- Outer half of a two-piece wheel for a small rover.
- Datum: the face where the halves meet, on the wheel's axis.
- Tyre 4.10-6 with inner tube: bead seat 152 mm across, bead's outer side 37 mm from the datum.
- Hub: 30 mm spigot, four M8 bolts on 66 mm.
- Inner half: eight M6 bolts on 100 mm, half a pitch off the hub bolts' line. It needs the same tyre seat, and 400 of those are made a year too.
- The valve stem needs a 10 mm hole and must be reached from outside.
- Loads: 1.4 bar pushes the halves apart with about 5 kN. The ground adds 316 N upward and 253 N sideways, and the drive 55 N m.
- Mud, water and stones.
- Yearly need: 400.

Both halves need the same tyre seat, so one spinning mandrel can form all 800 dishes a year. Pressing them would take a die.

The dish is 1.5 mm sheet. A flat web runs out to a radius of about 59 mm, then a 45 degree cone rises to the 152 mm seat, and a turned-out flange about 175 mm across holds the bead. The cone stiffens the web close to the bolts.

The air's 5 kN comes to about 630 N on each of the eight bolts. I estimate about 190 MPa from it in the sheet beside them. The ground's 253 N sideways acts 165 mm from the axis and tilts the wheel with 42 N m. If one half took all of that, the worst bolt would get about 240 N more, and the sheet about 260 MPa in all. S355 yields at 355 MPa. This is to be proved by a pressure test with the side load on the tyre. That is why I use S355 and not a soft deep-drawing steel.

The centre hole is 30.2 mm, for the spigot. Bolt holes are 6.6 and 9 mm. The valve's 10 mm hole is drilled square to the cone at a radius of 67 mm, midway between two M6 bolts, so the stem points outward.

If someone undid the M6 bolts with air in the tyre, the 5 kN would throw the halves apart. So "Let the air out before undoing the M6 bolts" is painted on the cone's outward face beside the valve, in white on the wheel's black paint. The letters are 5 mm high, in two lines, and the cone's straight part is 19 mm wide there.

CAD program (build123d, mm):

```python
"""Rim half. The outer half, which alone has the valve's hole."""

import math
from build123d import *

BEAD_D, RIM_D, RIM_DEPTH, RIM_T, RIM_BEND = 152, 175, 43, 1.5, 4  # 6 inch bead seat, for a 4.10-6 tyre
RIM_WEB_R, RIM_FLANGE_Z, RIM_FLANGE_R = 59, 38, 84
RIM_BOLTS, RIM_BOLT_PCD, WHEEL_PCD, SPIGOT_D = 8, 100, 66, 30
VALVE_R, VALVE_HOLE, VALVE_TURN = 67, 10, 45  # the stem stands square to the rim's cone, between two wheel bolts
BEND_R = 1.5
CUT, SIDES = Mode.SUBTRACT, (1, -1)


def ring(pcd, count, start=0):
    return [(pcd / 2 * math.cos(a), pcd / 2 * math.sin(a)) for a in (math.radians(start + 360 * k / count) for k in range(count))]


RIM_SCREWS = ring(RIM_BOLT_PCD, RIM_BOLTS, 180 / RIM_BOLTS)


def folded(middle, t, plane, r=BEND_R):
    """The section of sheet t thick that is folded along a middle line, with inside radius r."""
    points = [Vector(p) for p in middle]
    ways = [(b - a).normalized() for a, b in zip(points, points[1:])]
    faces, radii = {1: [], -1: []}, []
    for point, a, b in zip(points, [ways[0], *ways], [*ways, ways[-1]]):
        mitre = Vector(-a.Y - b.Y, a.X + b.X) * (t / 2 / (1 + a.dot(b)))
        for side in SIDES:
            faces[side].append(point + mitre * side)
            if abs(a.cross(b).Z) > 1e-6:
                radii.append((faces[side][-1], r if a.cross(b).Z * side > 0 else r + t))
    with BuildSketch(plane) as outline:
        with BuildLine():
            Polyline(*faces[1], *faces[-1][::-1], close=True)
        make_face()
        for corner, radius in radii:
            fillet(outline.vertices().sort_by_distance(corner)[0], radius)
    return outline.sketch


RIM_SEAT = (BEAD_D - RIM_T) / 2
RIM_LINE = [(SPIGOT_D / 2 + 0.1, RIM_T / 2), (RIM_WEB_R, RIM_T / 2), (RIM_SEAT, RIM_T / 2 + RIM_SEAT - RIM_WEB_R), (RIM_SEAT, RIM_FLANGE_Z), (RIM_FLANGE_R, RIM_FLANGE_Z), (RIM_D / 2, RIM_DEPTH)]
VALVE = Plane((*ring(2 * VALVE_R, 1, VALVE_TURN)[0], RIM_T / 2 + VALVE_R - RIM_WEB_R), z_dir=(*ring(2, 1, VALVE_TURN + 180)[0], 1))
RIM_HOLES = [(ring(WHEEL_PCD, 4), 9), (RIM_SCREWS, 6.6)]


def make_inner_rim_half():
    with BuildPart() as part:
        revolve(folded(RIM_LINE, RIM_T, Plane.XZ, RIM_BEND), Axis.Z)
        for places, d in RIM_HOLES:
            with Locations(*places):
                Hole(d / 2)
    return part.part


with BuildPart() as part:
    add(make_inner_rim_half())
    with Locations(VALVE):
        Cylinder(VALVE_HOLE / 2, 4 * RIM_T, mode=CUT)  # the warning to let the air out is painted beside it

result = part.part
```
